- Closes the outlet end of a twin vacuum ejector and leads both exhausts into one silencer.
- Datum: the end face of the ejector's block, 50 x 20 mm, with two M4 threads at ±20 mm, 9.5 mm deep.
- Two ejector cartridges stand 8 mm out of that face at ±8.75 mm. Each is 14.94 mm in diameter with an 11 mm outlet, and has an O-ring for a 15 mm bore, 3 to 5.2 mm from the face. The block guides them loosely; this part must centre them.
- Supply air pushes each cartridge outward with up to 55 N.
- The silencer tube is on the centre line, its tip 22 mm from the face. Its end is 27.35 mm in diameter for 11 mm, with an O-ring for a 27.5 mm bore. Its lining has a 17.1 mm bore.
- Free space round the centre line: 16.5 mm below, 22 mm above, 36 mm to each side.
- Needed: 500 a year.

Two shapes meet here, so the part is a 50 x 20 x 12 mm plate that matches the block, with a 32 mm round boss behind it for the tube. At 500 a year I mill it from square 6061-T6 bar, from two sides.

The cartridge seats are 15 mm bores, 8.5 mm deep. That leaves 0.5 mm of float, so the screws clamp plate to block and not the cartridges. The seat floors, 2 mm wide round each 11 mm port, take the 55 N.

The ports run on to 19 mm and break sideways into a common 16 mm throat. Its 201 mm² slightly exceeds the two ports' 190 mm². It is narrower than the lining's bore, so the jet doesn't strike the lining's edge.

The tube's socket is 27.5 mm and 10 deep, with a 2.25 mm wall. All ring bores have 30° lead-ins. At ±20 mm, a 7 mm M4 head just clears the boss.

The part in build123d (millimetres):

```python
"""Exhaust head."""

import math
from build123d import *

CLEAR_M4 = 4.5
RING_LEAD, RING_SLOPE = 0.6, 30  # lead-in of a bore that a ring enters, wider at its mouth than the ring
TIE_X = 20
CARTRIDGE_X = 8.75
CARTRIDGE_BORE = 15
CARTRIDGE_END = 132
DIFFUSER_EXIT = 11
BLOCK_W, BLOCK_H, BLOCK_L = 50, 20, 124
HEAD_PLATE, HEAD_R, HEAD_D, HEAD_T = 12, 3, 32, 32
CARTRIDGE_FLOAT = 0.5
HEAD_SEAT = CARTRIDGE_END - BLOCK_L + CARTRIDGE_FLOAT
HEAD_PORT_DEEP, HEAD_THROAT_FROM = 19, 10
HEAD_THROAT = 16  # narrower than the bore of the tube's lining, whose edge lies in its lee
TUBE_SOCKET_D = 27.5
TUBE_SOCKET_L = 10
UP = (Align.CENTER, Align.CENTER, Align.MIN)


def rounded(points, plane=Plane.XY):
    """A face through corners (x, y) or (x, y, radius)."""
    with BuildSketch() as face:
        Polygon(*[p[:2] for p in points], align=None)
        for x, y, r in (p for p in points if len(p) == 3):
            fillet(face.vertices().sort_by_distance((x, y, 0))[0], r)
    return plane * face.sketch


def turned(points):
    """The half section of a round piece, from corners (diameter, z) or (diameter, z, radius)."""
    return rounded([(p[0] / 2, *p[1:]) for p in points], Plane.XZ)


def bored(d, depth, lead, slope=45):
    """The room of a flat-bottomed seat below z = 0, with its lead-in."""
    with BuildPart() as room:
        revolve(turned([(0, 0), (d + 2 * lead, 0), (d, -lead / math.tan(math.radians(slope))), (d, -depth), (0, -depth)]), Axis.Z)
    return room.part


with BuildPart() as head:
    with BuildSketch():
        RectangleRounded(BLOCK_W, BLOCK_H, HEAD_R)
    extrude(amount=HEAD_PLATE)
    with Locations((0, 0, HEAD_PLATE)):
        Cylinder(HEAD_D / 2, HEAD_T - HEAD_PLATE, align=UP)
    # seats that centre the cartridges, and whose floors take the thrust of the supply air
    with Locations(Rot(180, 0, 0)), Locations((-CARTRIDGE_X, 0), (CARTRIDGE_X, 0)):
        add(bored(CARTRIDGE_BORE, HEAD_SEAT, RING_LEAD, RING_SLOPE), mode=Mode.SUBTRACT)
        Hole(DIFFUSER_EXIT / 2, HEAD_PORT_DEEP)
    with Locations((0, 0, HEAD_T)):
        add(bored(TUBE_SOCKET_D, TUBE_SOCKET_L, RING_LEAD, RING_SLOPE), mode=Mode.SUBTRACT)
        Hole(HEAD_THROAT / 2, HEAD_T - HEAD_THROAT_FROM)
        with Locations((-TIE_X, 0), (TIE_X, 0)):
            Hole(CLEAR_M4 / 2)

result = head.part
```
